A telescopic arm in a parcel locker is driven on both sides by toothed belts, and this part turns the two pulleys together so that the arm stays square. From the arm's middle, the pulleys are centred at ±182 mm, each between two ball bearings in walls that end at ±204 mm, and the hollow output of a gearbox sits on one side with its collar's cross hole at +132 mm. All bores are 12 mm, and pulleys and collar are cross-drilled 4 mm. The gearbox gives up to 15 N·m either way; the part must go in from one end once bearings, pulleys and gearbox are in place, and 300 are needed a year.

Since it slides in through all the bores, the shaft can have no shoulder. It is a plain C45 bar, 408 mm long and flush with the outer walls, ground to 11.98 mm so that it slides through by hand and lines up bearings, pulleys and gearbox before their screws are tightened. On so loose a fit the bearings' inner rings would creep, so a retaining compound that lets go again holds them to the shaft.

Keys would need keyways and something to hold them. Three 4 mm cross pins carry the torque and fix the position as well. Their holes are reamed 0.01 mm under size for a press fit.

The weakest section is at a pin hole. If one belt is slack, all 15 N·m pass there, and the drilled section sees about 66 MPa in shear, which C45 bears easily. The pins are worse off: the collar's always carries the full torque, and a pulley's does when the other belt is slack. That is 1250 N at each side of the shaft, or 100 MPa in shear, and it reverses. Soft steel pins have no reserve for that, so all three must be hardened. With the load shared, the far pulley lags the near one by 0.7°. The ends are chamfered to enter the bearings, and the shaft is blackened against rust.

CAD program (CadQuery, mm):

```python
"""Drive shaft. It slides through bearings, pulleys and gearbox by hand, and lines them up before their screws are tightened; three cross pins carry the torque."""

import cadquery as cq

LEAD_IN = 0.8
BEARING_6801 = (12, 21, 5)
SEAT_PRESS = 0.01
PROFILE_X = 220
GUIDE_H = 16
MODULE_W = 44
MODULE_X = PROFILE_X - GUIDE_H - MODULE_W / 2
ACTUATOR = 60
ACTUATOR_X = 96
COLLAR_X = ACTUATOR_X + ACTUATOR / 2 + 6
PIN_D = 4
ARM_SHAFT_D, ARM_SHAFT_PLAY, DRIVE_SHAFT_L, DRIVE_SHAFT_PINS = BEARING_6801[0], 0.02, 2 * MODULE_X + MODULE_W, (-MODULE_X, COLLAR_X, MODULE_X)

shaft = (
    cq.Workplane("XY")
    .cylinder(DRIVE_SHAFT_L, (ARM_SHAFT_D - ARM_SHAFT_PLAY) / 2)
    .faces("|Z")
    .edges()
    .chamfer(LEAD_IN)
)

pin_holes = (
    cq.Workplane("XZ", origin=(0, ARM_SHAFT_D / 2, 0))
    .pushPoints([(0, z) for z in DRIVE_SHAFT_PINS])
    .circle((PIN_D - SEAT_PRESS) / 2)
    .extrude(ARM_SHAFT_D)
)

result = shaft.cut(pin_holes)
```
